A drone's camera tilts between a motor on one side and a small ball bearing on the other; this part carries the bearing's inner ring. Depths are from the outer face of the aluminium fork arm, which is about 1.3 mm thick and has a 5.5 mm hole. The bearing is an MR85, 5 x 8 x 2 mm, set in the camera from 1.7 to 3.7 mm deep. The motor on the far side fixes the camera's place along the axis, so the bearing must be free to settle 0.3 mm toward the arm before it is secured. A lead with a 2.2 x 1.1 mm plug passes through on the axis. A lid leaves 1.5 mm of height over the outer face. The load stays below 1 N, and 20,000 are needed a year.

The lead must pass on the axis, so the pin is a tube with a 3.2 mm bore; the plug's diagonal is 2.5 mm. The lead bends and twists at both mouths of the bore whenever the camera tilts, and square edges could chafe it there, so both are chamfered by 0.2 mm.

It slips in from outside. A seat of 5.47 mm has 0.03 mm of play in the arm's hole, and a flange 6.5 mm across and 0.3 mm thick sets the depth and fits easily under the lid.

A press fit can't be done here. The camera is already in the fork when the pin goes in, and leaves under 0.4 mm behind the arm, too little for a support. With 0.03 mm of interference, the aluminium round the seat would start to yield, at about 80 MPa of pressure; with 0.1 friction over 22 mm², pushing the pin in would then take some 170 N. The arm, 10.4 x 1.5 mm at its root 9.5 mm away, bends for good at about 65 N. So the seat is a slip fit, fixed with the same retaining compound as the ring: even at 5 MPa that holds about 100 N. The flange is held against the arm while it sets.

The seat ends 1.4 mm down, 0.3 mm short of the bearing, which is the float asked for. From there a 4.96 mm journal runs to 3.9 mm, so the 5 mm ring slides on it while the motor finds its place. Retaining compound then fixes the ring.

With under 1 N to carry, the journal's 0.88 mm wall is ample. Brass C360 cuts cleanly at this size, and flange, seat, journal and bore are all turned in one chucking, which keeps them concentric. Only the chamfer at the end that is parted off needs a second grip.

The part in build123d (millimetres):

```python
"""Idler pin."""

from functools import cache
from build123d import *

CAMERA_W = 11.7
YOKE_IN = 12
YOKE_T = 1.4
GM_BORE = 3.2
IDLER_ID = 5
IDLER_W = 2
IDLER_HOLE, IDLER_FLOAT = 5.5, 0.3
IDLER = dict(flange=6.5, rim=0.3, seat=IDLER_HOLE - 0.03, neck=YOKE_IN + YOKE_T - CAMERA_W - IDLER_FLOAT, journal=IDLER_ID - 0.04, length=YOKE_IN + YOKE_T - CAMERA_W + IDLER_W + 0.2, bore=GM_BORE, mouth=0.2)  # mouth: the chamfer at both ends of the bore, where the lead bends


@cache
def make_idler_pin():
    """Slipped into the yoke from outside and fixed with retaining compound; hollow for the camera's lead. The bearing floats on it until its own compound has set."""
    flange, rim, seat, neck, journal, length, bore, mouth = IDLER.values()
    with BuildPart() as pin:
        with BuildSketch(Plane.XZ):
            Polygon((bore / 2, mouth - rim), (bore / 2 + mouth, -rim), (flange / 2, -rim), (flange / 2, 0), (seat / 2, 0), (seat / 2, neck - 0.15), (seat / 2 - 0.15, neck), (journal / 2, neck),
                    (journal / 2, length - 0.3), (journal / 2 - 0.3, length), (bore / 2 + mouth, length), (bore / 2, length - mouth), align=None)
        revolve(axis=Axis.Z)
    return pin.part


result = make_idler_pin()
```
